- Job: the flexible part of a vacuum gripper's suction cup. It seals on sheet metal, glass or cardboard and hangs on a push-in fitting.
- Datum: the fitting's flat shoulder, 20 mm across, which rests on top of the part. Depths run down from it.
- Fitting: stem 7 mm across down to 7 mm; head 9 mm across from 7 to 9.5 mm, square at the back, nosed. It goes in and out by hand.
- A stiff ring, 14 mm bore, 19.4 mm outside, bore edges rounded 0.5 mm, lies from 3 to 5 mm deep. The part must keep it there.
- Loads: 50 N straight or 30 N sideways at 0.9 bar; 20 N at 0.2 bar.
- Work: flat, or curved to 52 mm radius; may travel 3 mm; thin sheet stays flat.
- Air path: at least a 3 mm bore.
- Room: 48 mm across when flattened, 15 mm deep.
- 5 to 70 °C, traces of oil.
- 200,000 a year.

Low vacuum sets the size: 20 N at 0.02 MPa needs a seal 35.7 mm across, so a 42 mm lip leaves some margin for peeling. Nitrile-PVC of 50 Shore A stands the oil and springs back. It is compression moulded, with split inserts for the ring's groove.

The sealing face slopes at 16 degrees, the angle through which the lip swings as the work rises 2.5 mm, so it ends flat. Behind it a 1.0 mm web acts as a hinge and lets the lip follow curved panels.

Eighteen pads in two rings stop the sheet. The 1.5 mm channels between them keep the vacuum spread: before any squeeze the inner six pass 13.5 mm², against 7.1 mm² for a 3 mm bore.

The 6.5 mm throat stretches over the stem and seals. The 9.5 mm pocket takes the head, with its roof 7 mm down. The neck is 13.8 mm across, 0.2 mm under the ring's bore, in a groove 2.5 mm high. A 20 mm flange above traps the ring, yet is soft enough to fold through it.

CAD program (CadQuery, mm):

```python
"""Cup body. Heights count up from the plane of the free lip; the fitting's shoulder, from which the brief's depths run down, is at 13."""

from math import cos, radians, sin, tan
import cadquery as cq

RING_BORE = 14
LIP_D = 42
LIP_EDGE = 0.4  # the lip's thickness at its edge
CONE_ANGLE = 32  # of lip and main cone, from the work surface
RIM_ANGLE = 42  # the lip's back is crowned by 0.2 behind the thin edge, so that the mould fills
RIM_W = 0.8  # from the edge to the crown
RIM_BLEND_R = 4
STEP_FOOT_D = 34
STEP_TOP_D = 32.4
BLEND_R = 2  # from the main cone up to the shoulder
SHOULDER_D = 23
SHOULDER_Z = 8
NECK_PLAY = 0.2  # in the ring, until the fitting's stem swells the neck
NECK_D = RING_BORE - NECK_PLAY
NECK_ROOT_R = 0.5
FLANGE_D = 20
FLANGE_T = 2.5
HEIGHT = 13
HEAD_D = 9  # wetted, it presses in past the ring with 30 N; it holds over 50 N wet and 65 N dry
HEAD_PLAY = 0.5  # in its pocket
MOUTH_D = 8.4
MOUTH_DEPTH = 1.5
SEAT_ANGLE = 30
SEAT_BLEND_R = 1
THROAT_D = 6.5
THROAT_EDGE_R = 0.5
POCKET_D = HEAD_D + HEAD_PLAY
POCKET_ROOF_Z = 6
POCKET_R = 0.5
STROKE = 2.5
CLEAT_SQUEEZE = 0.2  # the last of that travel, as the usual vacuum presses the workpiece into the cleats
FACE_ANGLE = 16  # the sealing face runs straight from under the step out to the thin edge
FACE_BLEND_R = 2
WEB_ANGLE = 50  # behind the lip a web of 1 is left: the lip rocks on it, and so closes on a curved workpiece
WEB_BLEND_R = 1
CLEAT_H = 1.5
CLEAT_RINGS = [(6, 14, 19), (12, 22, 27)]  # pads, inner and outer diameter
CLEAT_CORNER_R = 0.6
CLEAT_EDGE_R = 0.3
CHANNEL_W = 1.5
SLOPE = radians(CONE_ANGLE)
FLANGE_Z = HEIGHT - FLANGE_T
CLEAT_Z = STROKE - CLEAT_SQUEEZE
CEILING_Z = CLEAT_Z + CLEAT_H
LIP_FOOT = (LIP_D / 2 - LIP_EDGE * sin(SLOPE), 0)
LIP_TIP = (LIP_D / 2, LIP_EDGE * cos(SLOPE))
RIM_TOP = (LIP_D / 2 - RIM_W, LIP_TIP[1] + RIM_W * tan(radians(RIM_ANGLE)))
STEP_FOOT = (STEP_FOOT_D / 2, LIP_TIP[1] + (LIP_D - STEP_FOOT_D) / 2 * tan(SLOPE))
CONE_TOP = (SHOULDER_D / 2 + BLEND_R * (1 - sin(SLOPE)), SHOULDER_Z - BLEND_R * cos(SLOPE))
STEP_TOP = (STEP_TOP_D / 2, CONE_TOP[1] - (STEP_TOP_D / 2 - CONE_TOP[0]) * tan(SLOPE))
SHOULDER_EDGE = (SHOULDER_D / 2, SHOULDER_Z)
NECK_FOOT = (NECK_D / 2, SHOULDER_Z)
NECK_TOP = (NECK_D / 2, FLANGE_Z)
FLANGE_FOOT = (FLANGE_D / 2, FLANGE_Z)
FLANGE_TOP = (FLANGE_D / 2, HEIGHT)
MOUTH_EDGE = (MOUTH_D / 2, HEIGHT)
SEAT_TOP = (MOUTH_D / 2, HEIGHT - MOUTH_DEPTH)
THROAT_TOP = (THROAT_D / 2, SEAT_TOP[1] - (MOUTH_D - THROAT_D) / 2 * tan(radians(SEAT_ANGLE)))
THROAT_FOOT = (THROAT_D / 2, POCKET_ROOF_Z)
POCKET_CORNER = (POCKET_D / 2, POCKET_ROOF_Z)
POCKET_RIM = (POCKET_D / 2, CEILING_Z)
LIP_ROOT = (STEP_FOOT_D / 2, (LIP_FOOT[0] - STEP_FOOT_D / 2) * tan(radians(FACE_ANGLE)))
CEILING_EDGE = (LIP_ROOT[0] - (CEILING_Z - LIP_ROOT[1]) / tan(radians(WEB_ANGLE)), CEILING_Z)

# Lip, step, main cone, shoulder, neck, flange and bore, in one section
section = (
    cq.Sketch()
    .segment(LIP_FOOT, LIP_TIP)
    .segment(LIP_TIP, RIM_TOP)
    .segment(RIM_TOP, STEP_FOOT)
    .segment(STEP_FOOT, STEP_TOP)
    .segment(STEP_TOP, CONE_TOP)
    .arc((SHOULDER_D / 2 + BLEND_R, SHOULDER_Z), BLEND_R, 270 - CONE_ANGLE, CONE_ANGLE - 90)
    .segment(SHOULDER_EDGE, NECK_FOOT)
    .segment(NECK_FOOT, NECK_TOP)
    .segment(NECK_TOP, FLANGE_FOOT)
    .segment(FLANGE_FOOT, FLANGE_TOP)
    .segment(FLANGE_TOP, MOUTH_EDGE)
    .segment(MOUTH_EDGE, SEAT_TOP)
    .segment(SEAT_TOP, THROAT_TOP)
    .segment(THROAT_TOP, THROAT_FOOT)
    .segment(THROAT_FOOT, POCKET_CORNER)
    .segment(POCKET_CORNER, POCKET_RIM)
    .segment(POCKET_RIM, CEILING_EDGE)
    .segment(CEILING_EDGE, LIP_ROOT)
    .segment(LIP_ROOT, LIP_FOOT)
    .assemble()
)
for corner, radius in [
    (RIM_TOP, RIM_BLEND_R),
    (NECK_FOOT, NECK_ROOT_R),
    (NECK_TOP, NECK_ROOT_R),
    (SEAT_TOP, SEAT_BLEND_R),
    (THROAT_TOP, THROAT_EDGE_R),
    (THROAT_FOOT, THROAT_EDGE_R),
    (POCKET_CORNER, POCKET_R),
    (POCKET_RIM, POCKET_R),
    (CEILING_EDGE, WEB_BLEND_R),
    (LIP_ROOT, FACE_BLEND_R),
]:
    nearest = cq.selectors.NearestToPointSelector((*corner, 0))
    section = section.reset().faces().vertices(nearest).fillet(radius).reset()
body = cq.Workplane("XZ").placeSketch(section).revolve(360, (0, 0, 0), (0, 1, 0))

# Cleats: rings of pads that stop the workpiece, with channels that keep the whole face under vacuum
for count, inner_d, outer_d in CLEAT_RINGS:
    pads = (
        cq.Sketch()
        .circle(outer_d / 2)
        .circle(inner_d / 2, mode="s")
        .parray((inner_d + outer_d) / 4, 0, 360, count)
        .rect(outer_d - inner_d, CHANNEL_W, mode="s")
        .reset()
        .vertices()
        .fillet(CLEAT_CORNER_R)
        .reset()
    )
    body = body.union(cq.Workplane("XY", origin=(0, 0, CLEAT_Z)).placeSketch(pads).extrude(CLEAT_H))
body = body.faces("|Z").faces("<Z").edges().fillet(CLEAT_EDGE_R)

result = body
```
